Toy rules require that this cover, over three AAA cells in the back of a hand-held remote, opens only with a tool and never loses its screw. Taking the back's outer face as z = 0 (inward positive) and x, y from the point midway between the remote's two sticks, its recess is 58.4 x 40.6 mm and 2 mm deep, centred on y = -0.5, with a round bay 7.4 mm across and 3 mm deep at (0, -22.3) over a screw pilot; along the edge at y = 19.8 two pockets 6.6 mm wide at x = ±13 reach behind the back from y = 17.3 to 22.3 and from z = 2 to 5. The bought screw has a 1.7 mm thread, a neck 1.2 mm across and 2.2 mm long, and a 3.2 mm head; the cells, 10.3 mm across, lie along x at y = -11.9, -1 and 9.9 with their axes at z = 7.4, in a hold 49 x 33.2 mm, centred on y = -1, that opens into the recess and has cradle ribs at x = ±14 behind the cells. Drops are from 850 mm, with 100,000 sets a year.

One edge can hook and the other be screwed, so a single screw is enough. The cover is a 2 mm ABS plate of 58 x 40.2 mm, injection moulded, with 0.2 mm of play all round.

Two tongues, 6 mm wide, reach 1.3 mm past the edge into the pockets, 1.1 mm of it behind the back. Their heels slope, so that they swing in past the pockets' near wall while the cover is still tilted.

The ear at the screw is 3 mm thick, because a 4 mm counterbore has to sink the head and leave 1 mm under it. The hole is 1.45 mm: the 1.7 mm thread cuts its way through once, then the 1.2 mm neck turns freely and the screw stays with the cover.

Two ribs across the inside, at x = ±14, are hollowed to the cells' radius. They keep the cells in their rows when the remote falls.

CAD program (build123d, mm):

```python
"""Battery cover."""

import math
from build123d import *

DRAFT = 1
CASE_WALL = 2
WELL_D = 4
WELL_FLOOR = 1
COVER_SCREW = (0, -22.3)
AAA_D, AAA_L, AAA_PITCH, AAA_Y, AAA_Z = 10.3, 44.3, 10.9, -1, 7.4  # IEC LR03
HOLD_W = 33.2
CRADLE_X = 14
COVER_SIZE = (58, 40.2)
COVER_Y = -0.5
COVER_EAR_D = 7
COVER_EAR_T = 3
TONGUE_X = 13
TONGUE_W = 6
COVER_TONGUE = (1.3, 1.1, 1.8)
COVER_HOLE_D = 1.45


def tan(degrees):
    return math.tan(math.radians(degrees))


def peg(x, y, z0, z1, d, draft=DRAFT):
    """A round boss or core pin, d across at z0, that narrows toward z1."""
    at, long = Plane((x, y, z0), z_dir=(0, 0, z1 - z0)), abs(z1 - z0)
    return Solid.make_cone(d / 2, d / 2 - long * tan(draft), long, at) if draft else Solid.make_cylinder(d / 2, long, at)


def frustum(start, end, z0, z1):
    """A block from the rectangle start (x0, x1, y0, y1) at z0 to the rectangle end at z1."""
    (a, za), (b, zb) = sorted([(start, z0), (end, z1)], key=lambda level: level[1])
    at = Plane((a[0], a[3], za), x_dir=(1, 0, 0), z_dir=(0, -1, 0))
    return Solid.make_wedge(a[1] - a[0], zb - za, a[3] - a[2], b[0] - a[0], a[3] - b[3], b[1] - a[0], a[3] - b[2], at)


def rib(x0, x1, y0, y1, z0, z1, draft=0.6):
    """A rib, block or blade of steel that has the given size at z0 and narrows toward z1."""
    less, (x0, x1), (y0, y1) = abs(z1 - z0) * tan(draft), sorted((x0, x1)), sorted((y0, y1))
    return frustum((x0, x1, y0, y1), (x0 + less, x1 - less, y0 + less, y1 - less), z0, z1)


def about(centre, size):
    return (centre[0] - size[0] / 2, centre[0] + size[0] / 2, centre[1] - size[1] / 2, centre[1] + size[1] / 2)


COVER_EDGE = COVER_Y + COVER_SIZE[1] / 2
AAA_ROWS = [AAA_Y + k * AAA_PITCH for k in (-1, 0, 1)]


def cover_plate(grow=0.0, z0=0.0, z1=0.0):
    """The battery cover with its thicker ear, grown all round, from z0 to z1 over its inner face."""
    with BuildPart() as plate:
        with BuildSketch(Plane((0, COVER_Y, z0))):
            RectangleRounded(COVER_SIZE[0] + 2 * grow, COVER_SIZE[1] + 2 * grow, 2 + grow)
        extrude(amount=CASE_WALL + z1 - z0)
        add(peg(*COVER_SCREW, z0, COVER_EAR_T + z1, COVER_EAR_D + 2 * grow, 0))
    return plate.part


(reach, high, heel), w = COVER_TONGUE, TONGUE_W / 2
with BuildPart() as cover:
    add(cover_plate())
    add([frustum((x - w, x + w, COVER_EDGE - heel, COVER_EDGE + reach), (x - w + 0.02, x + w - 0.02, COVER_EDGE - 0.2, COVER_EDGE + reach - 0.02),
                 CASE_WALL, CASE_WALL + high) for x in (-TONGUE_X, TONGUE_X)])  # their sloping heels pass the hold's wall from 12 degrees on
    with BuildPart():  # they hold the cells in their cradles
        add([rib(*about((x, AAA_Y), (1.2, HOLD_W - 2)), CASE_WALL, CASE_WALL + 1.4) for x in (-CRADLE_X, CRADLE_X)])
        with Locations(*[(0, y, AAA_Z) for y in AAA_ROWS]):
            Cylinder(AAA_D / 2, AAA_L, rotation=(0, 90, 0), mode=Mode.SUBTRACT)
    with Locations(Location(COVER_SCREW, (180, 0, 0))):
        CounterBoreHole(COVER_HOLE_D / 2, WELL_D / 2, COVER_EAR_T - WELL_FLOOR)

result = cover.part
```
